Petrol poured into a generator's tank has to pass a filter that the owner can lift out by hand and rinse. Datum: the centre of the filler hole, on the tank's top.
- Hole: 45 mm across, in 0.8 mm steel. The filter hangs in it.
- Filler mouth: 56 mm across, 21 mm above the datum; the filter goes in and out through it.
- Cap: when shut, it leaves 17 mm free above the datum within a 48 mm circle, and 11 mm outside it.
- Depth: 119 mm from the datum to the tank's floor.
- It must take a pump's spout of up to 25 mm and hold back grit over 0.25 mm.
- Always in petrol or its vapour. 20,000 a year.

Nylon 6 stands petrol, and a cage of it can be moulded straight onto a nylon gauze of 0.25 mm mesh, with no frame or glue. The gauze is a thimble that sits on the mould's core.

The basket is 44 mm across at the top, 0.5 mm clear of the hole all round, and 55 mm deep. It narrows by 2 degrees a side, so that it leaves the mould and finds the hole easily. Inside it is 40 mm wide at the mouth, which takes the spout. Six ribs, 4 mm wide, hold the gauze and meet across the floor; below a solid band 8 mm deep at the top, the rest is open to flow.

A rim 51 mm across rests 3 mm on the tank round the hole and still passes the 56 mm mouth. Two tabs, 12 mm wide, rise to 16 mm, just under the cap, so fingers can reach them.

The model, in OpenSCAD:

```openscad
/* Strainer. */

$fn = 180;

STRAINER_D = 44;
STRAINER_H = 55;
STRAINER_WALL = 1.8;
STRAINER_RIM = 51;
STRAINER_TAB = 16;
GAUZE_T = 0.3;

rim_chamfer = 0.7;
eps = 0.01;

// A rod from z0 down to z1, d across at z0 and narrowing by the draft.
module rod(d, z0, z1, draft = 0) {
    translate([0, 0, z1])
        cylinder(h = z0 - z1, r1 = d / 2 - (z0 - z1) * tan(draft), r2 = d / 2);
}

module strainer_room(skin = 0) {
    rod(STRAINER_D - 2 * (STRAINER_WALL - skin), STRAINER_WALL + eps,
        STRAINER_WALL - STRAINER_H - skin, draft = 2);
}

// Room for the gauze, which lines the strainer below the rim
module strainer_gauze_room() {
    intersection() {
        strainer_room(GAUZE_T);
        translate([-30, -30, -62]) cube(60);
    }
}

// Ribs, 4 thick at the top and narrowing downwards
rib_end = 2 - STRAINER_H * tan(0.6);

module rib() {
    rotate([90, 0, 90])
        linear_extrude(height = STRAINER_D + 2, center = true)
            polygon([[-2, 0], [-rib_end, -STRAINER_H], [rib_end, -STRAINER_H], [2, 0]]);
}

module basket() {
    intersection() {
        union() {
            rod(STRAINER_D + 2, eps, -8);
            for (angle = [0, 60, 120])
                rotate([0, 0, angle]) rib();
        }
        rod(STRAINER_D, eps, -STRAINER_H, draft = 2);
    }
}

module rim() {
    r = STRAINER_RIM / 2;
    rotate_extrude()
        polygon([
            [0, 0], [r, 0], [r, STRAINER_WALL - rim_chamfer],
            [r - rim_chamfer, STRAINER_WALL], [0, STRAINER_WALL]
        ]);
}

module tabs() {
    size = [STRAINER_WALL, 12];
    height = STRAINER_TAB - STRAINER_WALL;
    inset = 2 * height * tan(0.6);
    for (s = [-1, 1])
        translate([s * (STRAINER_D / 2 - 0.6), 0, STRAINER_WALL - eps])
            linear_extrude(height = height + eps,
                           scale = [1 - inset / size[0], 1 - inset / size[1]])
                square(size, center = true);
}

module strainer() {
    difference() {
        union() {
            basket();
            rim();
            tabs();
        }
        strainer_room();
        strainer_gauze_room();
    }
}

strainer();
```
